Pulling a jumper off two upright pins is how a pupil switches a small robot off, and this insulator holds those pins on the circuit board. The pins are 0.64 mm square and 2.54 mm apart, soldered into 1.0 mm holes; the jumper comes down over them from above, 4.98 x 2.44 mm in plan, and rests on the insulator. It is pulled off by hand many times a lesson, at 4.8 V and up to 1.3 A, and 500 are needed a year.

The insulator keeps two pins square and at their pitch while they are soldered and each time the jumper is pulled. PBT suits it, because it stays firm when the pins get hot.

It is a block 4.98 x 2.44 mm, just under two pitches by one, so that headers can stand side by side on the grid. Its height of 2.54 mm guides each pin over four times its own width, which resists a sideways tug. The two holes are 0.60 mm square, 0.04 mm under the pins, so they hold them by friction and keep them from turning. Holes of the pins' own 0.64 mm wouldn't grip: the interference would be 0, so the pins could slip out before they are soldered, and the block could later lift off with the jumper.

The upright edges are chamfered by 0.3 mm. The flat top matches the jumper's outline and gives it a level stop.

The part in CadQuery (millimetres):

```python
"""Header."""

import cadquery as cq

GRID = 2.54
PIN_W, PIN_GRIP = 0.64, 0.04  # the holes are this much under the pins, to hold them by friction

header = (
    cq.Workplane("XY")
    .box(2 * GRID - 0.1, GRID - 0.1, GRID, centered=(True, True, False))
    .edges("|Z")
    .chamfer(0.3)
    .faces(">Z")
    .workplane()
    .rarray(GRID, 1, 2, 1)
    .rect(PIN_W - PIN_GRIP, PIN_W - PIN_GRIP)
    .cutThruAll()
)

result = header
```
